We need a clear cover over the LCD of an indoor energy meter, 100,000 a year. The front cover has a recess 50.6 x 43.6 mm, narrowing to 50.5 x 43.5 at its floor, with 0.4 mm corners. In that floor is an opening of 46.8 x 40.6 mm, which leaves a ledge to fix the window on. Measured from the ledge, the LCD's glass lies 0.55 mm below and the cover's face 2.15 mm above. A frame 1.2 mm thick goes on top of the window and must not stand proud.

The window closes the case against fingers and must not shatter when knocked. Range is -10 to 40 °C.

A flat clear pane needs no mould. It is cut from polycarbonate sheet on a steel-rule die, which is cheap and leaves the sheet's own optical surface. Polycarbonate also takes knocks that would crack acrylic.

The pane is 50.3 x 43.3 mm, so it drops into the recess with about 0.1 mm a side and has 1.75 mm of ledge at the sides and 1.35 mm above and below for tape. Its 1 mm corners clear the recess's 0.4 mm ones and are easy on the rule. At 0.75 mm thick it leaves 1.4 mm for the 1.2 mm frame.

The price of thin sheet is stiffness: a firm finger can bend the middle through the 0.55 mm gap until it touches the glass.

The model, in CadQuery:

```python
"""Window."""

import cadquery as cq

BEZEL = (50.3, 43.3)
WINDOW_T = 0.75

result = cq.Workplane("XY").box(*BEZEL, WINDOW_T, centered=(True, True, False)).edges("|Z").fillet(1)
```
